- One sheet of a servo motor's stator core, with 12 teeth. The field alternates at up to 333 Hz.
- Rotor: 51 mm diameter, inside.
- Housing: 89 mm bore, heated to take the stack, which must then sit tight.
- Two 4 mm pins in the housing wall, one behind the other, reach in to 42.7 mm from the axis behind one tooth. They take the torque when the housing is hot.
- Winding: each tooth gets 86 wires, 0.67 mm over enamel, laid by a needle 1.7 mm wide that needs a 2.2 mm lane down the slot. Slots are lined with 0.25 mm film.
- End insulators plug into every tooth with a peg 3.6 × 1.6 mm, long side radial, 39.6 mm from the axis.
- 2.18 million a year.

At over two million a year this is a progressive-die stamping. The material is M270-35A strip, 0.35 mm thick to hold down eddy losses at 333 Hz, with a varnish that insulates the sheets and bonds them when baked.

The bore is 52 mm, which leaves a 0.5 mm running gap. The outside is 89.1 mm, 0.1 mm over the housing's bore. Teeth are 7.5 mm wide with parallel sides, so a coil sits square on them, and the slot floor lies 39.8 mm out. At the slot's deepest point about 3.4 mm of ring is left. The 2.6 mm mouths let the needle through with 0.45 mm a side.

A notch 4.1 mm wide, cut in to 42.5 mm, takes the pins. It sits behind a tooth, where the ring is deepest, though only 1 mm of steel remains between it and that tooth's peg hole.

The part in build123d (millimetres):

```python
"""Stator lamination."""

from math import cos, pi, radians, sin, tan
from build123d import *

STATOR_OD, STATOR_BORE, SHRINK_FIT = 89, 52, 0.1
SHEET_T = 0.35
SLOTS = 12
SLOT_ANGLE = 360 / SLOTS
TOOTH_W, TOOTH_ROOT, SLOT_FLOOR, SLOT_R = 7.5, 27.7, 39.8, 0.5
SLOT_MOUTH, MOUTH_END = 2.6, 26.8
PEG_AT = 39.6
PEG_L = 3.6
PEG_W = 1.6
PEG_PLAY = 0.1
STATOR_PIN_D = 4
NOTCH_W, NOTCH_FLOOR = STATOR_PIN_D + 0.1, 42.5


def polar(radius, angle):
    return radius * cos(radians(angle)), radius * sin(radians(angle))


def turned_by(point, angle):
    c, s = polar(1, angle)
    return point[0] * c - point[1] * s, point[0] * s + point[1] * c


def outline(corners, plane=Plane.XY):
    """A face through corners, each (u, v) or (u, v, radius)."""
    edges, spans = [], []
    for k, (u, v, *radius) in enumerate(corners):
        here = Vector(u, v)
        back, ahead = ((Vector(*c[:2]) - here).normalized() for c in (corners[k - 1], corners[(k + 1) % len(corners)]))
        half = radians(back.get_angle(ahead)) / 2
        cut = radius[0] / tan(half) if radius else 0
        spans.append((here + back * cut, here + (back + ahead).normalized() * cut * tan(pi / 4 - half / 2) if cut else None, here + ahead * cut))
    for (_, _, last), (start, middle, end) in zip(spans[-1:] + spans, spans):
        edges.append(Edge.make_line(last, start))
        if middle is not None:
            edges.append(Edge.make_three_point_arc(start, middle, end))
    face = Face(Wire(edges))
    return plane * (face if face.normal_at().Z > 0 else -face)


def slot_side(inset=0):
    """The tooth's root and the floor's corner on the +x side of the slot that lies along +y."""
    flank = -TOOTH_W / 2 - inset
    return [turned_by((flank, y), -SLOT_ANGLE / 2) for y in (TOOTH_ROOT, SLOT_FLOOR - inset)]


def slot_wall():
    """The wall of a slot from lip to lip, which the liner follows."""
    side = [(SLOT_MOUTH / 2, MOUTH_END), *slot_side()]
    return side + [(0, SLOT_FLOOR / cos(radians(SLOT_ANGLE / 2)))] + [(-x, y) for x, y in reversed(side)]


def slot_corners():
    lip, *wall, other_lip = slot_wall()
    inside = STATOR_BORE / 2 - 1.5
    return [(lip[0], inside, 0.3), (*lip, 0.3), *[(*c, SLOT_R) for c in wall], (*other_lip, 0.3), (other_lip[0], inside, 0.3)]


def notch_corners():
    """The notch for the stator's pins, behind the tooth at -x."""
    outside, side = -STATOR_OD / 2 - 0.5, NOTCH_W / 2
    return [(outside, -side, 0.2), (-NOTCH_FLOOR, -side, 0.2), (-NOTCH_FLOOR, side, 0.2), (outside, side, 0.2)]


def lamination_face():
    slot, notch = outline(slot_corners()), outline(notch_corners())
    with BuildSketch() as sheet:
        Circle((STATOR_OD + SHRINK_FIT) / 2)
        Circle(STATOR_BORE / 2, mode=Mode.SUBTRACT)
        with PolarLocations(0, SLOTS, SLOT_ANGLE / 2):
            add(slot, mode=Mode.SUBTRACT)
        with PolarLocations(PEG_AT, SLOTS):
            SlotOverall(PEG_L + PEG_PLAY, PEG_W + PEG_PLAY, mode=Mode.SUBTRACT)
        add(notch, mode=Mode.SUBTRACT)
    return sheet.sketch


with BuildPart() as lamination:
    extrude(lamination_face(), SHEET_T, dir=(0, 0, 1))

result = lamination.part
```
